Carry a magnet ring on a motor's rear shaft end, so that three Hall switches can read the rotor's angle.

Distances run rearward from the shaft's shoulder, against which the part is clamped by an M3 screw in the shaft's end.
- Shaft: 6 mm, with a key 2 mm wide, its top 3.8 mm from the axis.
- Around the first 1.6 mm is a housing bore of 12 mm, and a circuit board whose rear face lies at 1.6 mm.
- Ring: 25 x 16 x 1.5 mm, with eight poles on its front face, which must run at 4.3 mm. On its back a 1.9 mm peg, 1.2 mm high, stands 10 mm from the axis. The peg has to line up with the key.
- At 9.5 mm a shim of 12 mm outside diameter follows, then the encoder.

Speed up to 4,350 rpm; 5,000 a year.

All of this is round except for key and peg, so it is a turned part. Free-cutting steel machines fast, and as a magnetic backing it closes the ring's flux behind the poles.

The length is fixed at 9.5 mm by shoulder and shim. A 10 mm neck passes the housing's bore with 1 mm to spare all round. Behind it a flange of 24 mm takes the ring. It begins at 5.8 mm, so that the 1.5 mm ring faces the switches at 4.3 mm, and it fills the remaining 3.7 mm, stiff and without a further step. A low pilot, 15.94 mm across and 1.2 mm high, centres the ring and leaves 0.03 mm all round for the glue that holds it.

Angle matters most. The keyway is broached, and the 2 mm peg hole is drilled on the same line, so that the ring can only go on in step with the key. The bore of 6.02 mm slides on by hand; the end screw does the clamping.

The model, in CadQuery:

```python
"""Sensor hub. Its key and the hole for the ring's peg lie in one line, which puts the ring's poles in line with the rotor's."""

import cadquery as cq

GLUE = 0.03
TAIL_D = 6
SENSOR_OD = 25
SENSOR_ID = 16
SENSOR_PEG_R = 10
SENSOR_PEG_D = 2
SENSOR_HUB_D, SENSOR_HUB_L, SENSOR_FLANGE_T, SENSOR_PILOT_H = 10, 9.5, 3.7, 1.2  # the ring clears the board's parts even where the shaft sits 0.8 further forward
SENSOR_HUB_PLAY, KEY_PLAY = 0.02, 0.02
HUB_KEY = dict(w=2, hub=1)


def spun(profile):
    """A solid of revolution through points (radius, z)."""
    return cq.Workplane("XZ").polyline(profile).close().revolve(360, (0, 0, 0), (0, 1, 0))


def sensor_hub_profile():
    flange = SENSOR_HUB_L - SENSOR_FLANGE_T
    bore, pilot, c = (TAIL_D + SENSOR_HUB_PLAY) / 2, SENSOR_ID / 2 - GLUE, 0.3
    return [(bore, c), (bore + c, 0), (SENSOR_HUB_D / 2 - c, 0), (SENSOR_HUB_D / 2, c), (SENSOR_HUB_D / 2, flange - SENSOR_PILOT_H), (pilot - c, flange - SENSOR_PILOT_H),
            (pilot, flange - SENSOR_PILOT_H + c), (pilot, flange), (SENSOR_OD / 2 - 0.5, flange), (SENSOR_OD / 2 - 0.5, SENSOR_HUB_L), (bore, SENSOR_HUB_L)]


keyway = cq.Workplane("XY").box(TAIL_D / 2 + HUB_KEY["hub"], HUB_KEY["w"] + KEY_PLAY, SENSOR_HUB_L, centered=(False, True, False))

hub = (
    spun(sensor_hub_profile())
    .cut(keyway)
    .faces(">Z").workplane(origin=(0, 0, 0))
    .pushPoints([(SENSOR_PEG_R, 0)])
    .hole(SENSOR_PEG_D)
)

result = hub
```
